- Clamps one incoming supply cable, 4 to 2/0 AWG, copper or aluminium, to a 100 A main breaker. The cable runs vertically; the electrician tightens an M10 x 16 set screw from the front.
- Datum: centre of the lug's rear face, which sits on a copper strap 2.5 mm thick and 17 mm high.
- The strap has a 6.4 mm hole at the datum. Fixing is possible only from behind, and nothing may stand in the cable's way.
- Case walls 17.4 mm apart, left and right, reach 3.5 mm forward of the seat. They take the tightening torque.
- A plastic barrier straddles the lug with legs 17.2 mm apart, above and below. Their barbs stand in 0.8 mm, between 21.5 and 25 mm forward. Its rests land 29 mm forward.
- Live at all times, indoors.
- 200,000 a year.

A cable lug is a block with a hole and a screw, and at this volume the cheapest block is a slice of extrusion. I use aluminium 6101-T6, a conductor alloy strong enough for threads, tin plated so that it suits copper and aluminium cable.

The slice is 17 x 17 mm and 29 mm deep. Its flat sides fit between the case walls with 0.2 mm each side, so the walls stop it turning while the cable is tightened.

The profile already contains the two grooves for the barrier's barbs, 0.9 mm deep, so they need no machining. The cable bore is drilled across: 11.5 mm, with 2.75 mm of wall on each side. In front of it 9 mm of M10 thread holds the set screw.

Behind the bore 8.5 mm of metal is tapped M6. A 12 mm screw through the 2.5 mm strap and a 1.5 mm conical washer enters 8 mm, so it uses nearly all the thread and stays out of the bore.

CAD program (OpenSCAD, mm):

```openscad
// Main lug. Lies on its rear face, centred on the datum: z points forward, y up along the cable.

$fn = 96;

LUG_WIDE = 17;
LUG_HIGH = 29;
LUG_BORE = 11.5;  // for 4 to 2/0 AWG
LUG_BORE_Z = 14.25;
GUARD_BARB = 0.7;
GUARD_GROOVE = [21.5, 24.4, 25];  // low, ramp, high
thread = 6;
eps = 0.01;

// The wire's bore along y, and the M10 thread down into it.
module bore_lug() {
    translate([0, 0, LUG_BORE_Z]) {
        rotate([90, 0, 0])
            cylinder(d = LUG_BORE, h = 2 * LUG_WIDE, center = true);
        cylinder(d = 10, h = LUG_HIGH - LUG_BORE_Z + eps);
    }
}

module groove() {
    half = LUG_WIDE / 2;
    root = half - GUARD_BARB - 0.2;
    low = GUARD_GROOVE[0];
    ramp = GUARD_GROOVE[1];
    high = GUARD_GROOVE[2];
    polygon([
        [root, low], [half + eps, low], [half + eps, high],
        [half, high], [root, ramp]
    ]);
}

// Grooves in the upper and lower faces take the barrier's barbs.
module main_lug_section() {
    half = LUG_WIDE / 2;
    difference() {
        hull()
            for (side = [-1, 1]) {
                translate([side * (half - 0.5), 0.5]) circle(r = 0.5);
                translate([side * (half - 1), LUG_HIGH - 1]) circle(r = 1);
            }
        groove();
        mirror([1, 0]) groove();
    }
}

difference() {
    rotate([90, 0, 90])
        linear_extrude(height = LUG_WIDE, center = true)
            main_lug_section();
    bore_lug();
    translate([0, 0, -eps])
        cylinder(d = thread, h = LUG_BORE_Z + eps);
}
```
